A small rotor spindle must not drop out of its bearings when the rotor is at rest. Something on the shaft has to stop it above the upper bearing.

- Shaft: steel, 1.96 mm across, plain where the stop sits. Higher up are a flat 0.3 mm deep, from 6.9 mm above the flange, and a 1.25 mm cross hole, 9.9 mm above it; the stop must pass both.
- Upper bearing: its bronze flange, 5 mm across, is the datum. The stop turns with the shaft and should begin 0.15 mm above it.
- The propeller's hub begins 2.5 mm above the flange and must not be touched.
- Load: the rotor's weight, about 3 g, and the knocks of landing; up to 5,700 rpm.
- It goes on last, from above, once the shaft is through its bearings, and needs no other part to hold it.
- 400,000 a year.

The shaft is plain at that place, so a clip would first need a groove cut in it. A plain pressed ring does the job without one. Acetal slides well on bronze and keeps its grip, and the ring is simple to mould.

The ring is 2 mm long, which leaves 0.35 mm under the propeller. It is 4 mm across, so it bears on the 5 mm flange without overhanging it. The bore is 1.87 mm, 0.09 mm under the shaft, and that press carries a 3 g rotor with ease. A 0.3 mm chamfer at the lower end of the bore starts it on the shaft, and leads it over the step at the foot of the flat. The edges of the flat and the cross hole must be free of burrs, or they shave the bore as it passes. Pushed on without turning, the ring meets them over less than half of its bore (92° at the flat and 79° at the hole's far mouth), and the rest keeps its full press. The outside has a slight draft, narrower at the top.

The model, in build123d:

```python
"""Shaft collar. Pressed on above the upper bearing, it keeps the spindle in place and bears the rotor's weight.
Heights are above the soles of the aircraft's feet; the top of the bearing's flange is at 81.1."""

import math
from build123d import *

DRAFT = 0.7
CRUSH = 0.045  # how far the bore is under the shaft, on each side
JOURNAL_D = 1.96
COLLAR_D, COLLAR_Z = 4, (81.25, 83.25)  # 0.15 above the flange; with 0.1 at the lower bearing, the spindle has 0.25 of end play


def pin(d, root, tip, draft=DRAFT):
    """An upright boss or core pin, d across at its tip and wider toward its root."""
    plane, long = Plane((0, 0, root), z_dir=(0, 0, tip - root)), abs(tip - root)
    return Solid.make_cone(d / 2 + long * math.tan(math.radians(draft)), d / 2, long, plane) if draft else Solid.make_cylinder(d / 2, long, plane)


with BuildPart() as collar:
    add(pin(COLLAR_D, *COLLAR_Z))
    add(pin(JOURNAL_D - 2 * CRUSH, *COLLAR_Z, 0), mode=Mode.SUBTRACT)
    chamfer(collar.faces().sort_by(Axis.Z)[0].inner_wires()[0].edges(), 0.3)

result = collar.part
```
